Carried on three eccentric posts, this platform takes a heated plate round a 3 mm circle at up to 1,500 rpm, so it should be light; 3,000 are made a year. From its top face above the middle post, bearings 22 mm across and 7 wide sit at (0, 0) and (±32, −44), between z = −11 and −4, and a 14 mm spring pushes up with 97 N at (0, −55), z = −3. On top it takes four spacers with M4 screws at (±30, ±22), z = 0, pressed down with 200 N in all, a drip skirt with M3 screws at (±45.5, ±24), z = 22.5, a sensor board with M3 screws at (49, ±11), z = 17, and an M4 cable clip at (−9, 23); a counterweight turns below z = −13.5.

Low moving mass and many seats at different heights suit a die casting in A380. Milled from solid, the piece would need about 1 kg of bar and leave 0.13 kg.

The plate is 3 mm thick and 110 x 100 mm, with a rim 7 mm deep. Ribs join the three bearing bosses, and two more run from the middle boss to the rear spacers, which overhang the supports.

The bearing seats are bored 22.03 mm from below in one set-up, so that their spacing matches the shafts. Above each bearing a lip with an 18 mm hole stops the outer ring and leaves the post's end within reach from above. The bosses end at z = −11, 2.5 mm clear of the counterweight.

Tapered posts rise to the skirt and the board, so neither needs loose spacers. Pads thicken the plate to 8 mm for the M4 threads. A 9 mm spigot keeps the spring in place.

The part in build123d (millimetres):

```python
"""Carrier."""

from build123d import *

seat_z = 118
tray_z = -5.5
skirt_screws = [(x, y) for x in (-45.5, 45.5) for y in (-24, 24)]
plate_t = 10
spacers = [(x, y) for x in (-30, 30) for y in (-22, 22)]
spacer_h = 18
shafts = [(0, 0), (-32, -44), (32, -44)]
bearing_d = 22
bearing_w = 7
bearing_lip_d = 18
slip = 0.03  # play of the bearings' outer rings in their seats
bearing_seat_d, seat_chamfer = bearing_d + slip, 0.5  # the outer rings line up on the shafts and are bonded with retaining compound
base_z = 55
collar_h = 24
carrier_z, carrier_size, carrier_y, carrier_t = seat_z - plate_t - spacer_h, (110, 100, 8), -17, 3
carrier_boss_z, carrier_pad_z = base_z + collar_h - carrier_z, -8
carrier_post_z, reader_z = seat_z + tray_z - carrier_z, 17
reader_x = 49
reader_screw_y = 11
carrier_clip = (-9, 23)
spring_at = (0, -55)
CUT = Mode.SUBTRACT


def pad(size, z0, z1, draft=0, at=(0, 0), on=Plane.XY, mode=Mode.ADD):
    """A rounded rectangle (length, width, radius), extruded from z0 to z1."""
    with BuildSketch(on.offset(z0)) as sketch:
        with Locations(at):
            RectangleRounded(*size)
    extrude(sketch.sketch, z1 - z0, taper=draft, mode=mode)


def rounds(places, d, z0, z1, draft=0, on=Plane.XY, mode=Mode.ADD):
    """Circles, extruded from z0 to z1: bosses or holes."""
    with BuildSketch(on.offset(z0)) as sketch:
        with Locations(*places):
            Circle(d / 2)
    extrude(sketch.sketch, z1 - z0, taper=draft, mode=mode)


def grown(size, by):
    return size[0] + 2 * by, size[1] + 2 * by, size[2] + by


def level(part, z):
    """The edges that lie at one height."""
    return part.edges().filter_by(lambda edge: all(abs((edge @ t).Z - z) < 1e-4 for t in (0, 0.5, 1)))


carrier_pads = [*spacers, carrier_clip]
reader_screws = [(reader_x, y) for y in (-reader_screw_y, reader_screw_y)]


def carrier_casting():
    with BuildPart() as casting:
        pad(carrier_size, 0, -7, 1.5, (0, carrier_y))
        pad(grown(carrier_size, -2.5), -7, -carrier_t, 4, (0, carrier_y), mode=CUT)
        for a, b in [shafts[:2], shafts[::2], shafts[1:], *[(shafts[0], place) for place in spacers[1::2]]]:  # ribs
            with BuildSketch(Plane.XY.offset(-carrier_t)):
                with BuildLine():
                    line = Line(a, b)
                SlotArc(line, 3)
            extrude(amount=-4, taper=4)
        rounds(shafts, bearing_d + 7, -carrier_t, carrier_boss_z, 2)
        rounds(carrier_pads, 8, -carrier_t, carrier_pad_z, 3)
        rounds([spring_at], 9, -carrier_t, -7, 3)
        rounds(skirt_screws, 7, 0, carrier_post_z, 1.2)
        rounds(reader_screws, 7, 0, reader_z, 1.2)
        fillet(level(casting, -carrier_t), 0.8)
        fillet(level(casting, 0).filter_by(lambda edge: edge.is_closed), 1)
        rounds([spring_at], 5, -7, 0, 4, mode=CUT)
        rounds(shafts, bearing_lip_d, carrier_boss_z + bearing_w - 0.5, 0, 5, mode=CUT)
        rounds(shafts, bearing_d - 0.6, carrier_boss_z, carrier_boss_z + bearing_w - 0.5, 4, mode=CUT)
    return casting.part


with BuildPart() as carrier:
    add(carrier_casting())
    rounds(shafts, bearing_seat_d, carrier_boss_z, carrier_boss_z + bearing_w, mode=CUT)
    rounds(shafts, bearing_seat_d + 2 * seat_chamfer, carrier_boss_z, carrier_boss_z + 1, 45, mode=CUT)
    rounds(carrier_pads, 4, carrier_pad_z, 0, mode=CUT)
    for places, top in ((skirt_screws, carrier_post_z), (reader_screws, reader_z)):
        rounds(places, 3, top, top - 8, mode=CUT)
        rounds(places, 2.5, top, top - 9.5, mode=CUT)

result = carrier.part
```
